A shaker module would walk out of its deck slot at full speed. Two sliding shoes lock it by pressing on the slot's walls; design the shoe. 2,000 a year.

Datum: the foot's outer face and its underside, which stands on the deck.

- Slot wall: 4.5 mm high, up to 1.5 mm from the face.
- Pocket in the aluminium foot, open below and at the face: 13.3 mm wide, 30 mm deep, inner corners R1.7, roof at 4.1 mm.
- Opening through that roof: 8.4 mm wide, from 4.6 to 11.9 mm behind the face, corners R1.7.
- Captive M3 screw, pitch 0.5 mm, square to the face, axis 11.5 mm up. Its thread runs from 4.2 to 12.7 mm behind the face. Turned clockwise, it pulls the shoe outward.

Users tighten it to 300 N mm, about 500 N of pull. The shoe must retract flush with the face, must not turn, and meets spills, alcohol and dilute bleach.

The screw pulls 11.5 mm above the deck, but the wall can only be reached below 4.5 mm. The shoe is therefore an L: a flat tongue with a threaded block standing on it. I mill it in one piece from 17-4PH stainless steel and harden it, for strength and for the cleaning fluids.

- The tongue lies from 0.7 to 4 mm above the deck, so it does not rub there and stays below the wall's top.
- Pull and wall push are about 9 mm apart in height and tilt the heel upward. At 29.7 mm long, the tongue bears on the pocket's roof far behind the screw and spares the screw most of the bending.
- The tongue bends under at most 500 N x 9.2 mm / 24 mm³, about 190 MPa.
- The block meets the end of its opening after 2 mm, more than the 1.5 mm gap.
- Its corners are R1.8, to clear the opening's R1.7.
- The 13 mm tongue cannot turn in the 13.3 mm pocket.
- The tongue is 0.3 mm shorter than its pocket is deep. At the full 30 mm, 0.1 mm of error on each could leave its tip 0.2 mm proud when retracted. At 29.7 mm, the same errors still leave 0.1 mm of play behind the heel.

CAD program (CadQuery, mm):

```python
"""Anchor."""

import cadquery as cq

WIDTH = 90
FOOT_W = 85.48
FOOT_INSET = (WIDTH - FOOT_W) / 2
SHOE_W, SHOE_Z, SHOE_TOP = 13, 0.7, 4
SHOE_L = 29.7  # its heel bears on the pocket's roof and spares the screw from bending; 0.3 short of the pocket, to retract flush
NUT_W = 8
NUT_L = 5
NUT_FRONT = -6.6
NUT_TOP = 15.5
ANCHOR_SCREW_Z = 11.5
HEAD_SUNK = 2
ANCHOR_SEAT = (FOOT_INSET - HEAD_SUNK, 0, ANCHOR_SCREW_Z)

shoe = (
    cq.Workplane("XY", origin=(-SHOE_L / 2, 0, SHOE_Z))
    .rect(SHOE_L, SHOE_W)
    .extrude(SHOE_TOP - SHOE_Z)
    .edges("|Z and <X")
    .fillet(2)
)

nut = (
    cq.Workplane("XY", origin=(NUT_FRONT - NUT_L / 2, 0, SHOE_TOP))
    .rect(NUT_L, NUT_W)
    .extrude(NUT_TOP - SHOE_TOP)
    .edges("|Z")
    .fillet(1.8)
)

screw_hole = cq.Workplane("YZ", origin=ANCHOR_SEAT).circle(3 / 2).extrude(-SHOE_L)

result = shoe.union(nut).cut(screw_hole)
```
